On top of an outdoor porcelain bushing, a customer's cable bolts to a standard NEMA two-hole pad, 14.3 mm holes 44.45 mm apart, and the current of 10 A goes on into a 12.7 mm copper stud that hangs down through the porcelain. The porcelain's top is 44 mm across, with a 1 mm cushion of 25 to 34 mm on it and two opposite notches, 11 mm wide and 5 mm deep, starting 17 mm from the axis; no water may run in, and the pad must not turn when its bolts are tightened. The cable's lug has a palm 32 mm wide and may lie level, pulling sideways with 250 N; 300 a year.

A cap, a boss and an upright plate in one piece leave no joint for water above the stud. The shape is awkward to mill from bar, so it is investment-cast in brass, then spot-faced and drilled, and tinned after the stud is brazed in.

The cap is 47 mm across and overhangs the porcelain by 1.5 mm, so it drips clear. Two lugs under it, 10 mm wide and 5 mm deep, reach past the cushion into the notches and stop it turning. The blind socket is 12.8 mm across and 18 mm deep, which leaves 0.05 mm all round the stud for the braze.

The plate is 76 mm wide and 8 mm thick. Its holes are 50 mm up, so a level 32 mm palm passes 7 mm above the 27 mm boss. Pulled across its face, the plate sees about 13 MPa where it leaves the boss: 250 × 23 / 457 mm³.

CAD program (build123d, mm):

```python
"""Terminal pad."""

from build123d import *

TOP_D = 44
KEY_PLAY = 1
NOTCH_W, NOTCH_R, NOTCH_H = 11, 17, 5  # two take the cap's lugs
CAP_D, CAP_H, BOSS_D, BOSS_H = 47, 11, 22, 27
PAD_W, PAD_H, PAD_T, PAD_TAPER, PAD_HOLE_Z = 76, 70, 8, (21, 35), 50
NEMA_D, NEMA_PITCH = 14.3, 44.45  # NEMA two-hole pad
STUD_IN = 18
SOCKET_D = 12.8
UP = (Align.CENTER, Align.CENTER, Align.MIN)


def pad_casting():
    with BuildPart() as p:
        Cylinder(CAP_D / 2, CAP_H, align=UP)
        Cylinder(BOSS_D / 2, BOSS_H, align=UP)
        fillet(p.edges().filter_by(GeomType.CIRCLE).filter_by_position(Axis.Z, CAP_H, BOSS_H), 2)
        with BuildSketch(Plane.XZ) as s:
            half = [(BOSS_D / 2 - 2, PAD_TAPER[0]), (PAD_W / 2, PAD_TAPER[1]), (PAD_W / 2, PAD_H)]
            Polygon(*half, *[(-x, z) for x, z in reversed(half)], align=None)
            fillet(s.vertices().filter_by_position(Axis.Y, PAD_TAPER[1], PAD_H), 7)
        extrude(amount=PAD_T / 2, both=True)
        with PolarLocations(TOP_D / 2, 2):  # lugs
            Box(TOP_D / 2 - NOTCH_R - KEY_PLAY, NOTCH_W - KEY_PLAY, NOTCH_H, align=(Align.MAX, Align.CENTER, Align.MAX))
    return p.part


with BuildPart() as p:
    add(pad_casting())
    Hole(SOCKET_D / 2, STUD_IN)
    with Locations(Plane.XZ * Pos(0, PAD_HOLE_Z)), GridLocations(NEMA_PITCH, 0, 2, 1):
        Hole(NEMA_D / 2)

result = p.part
```
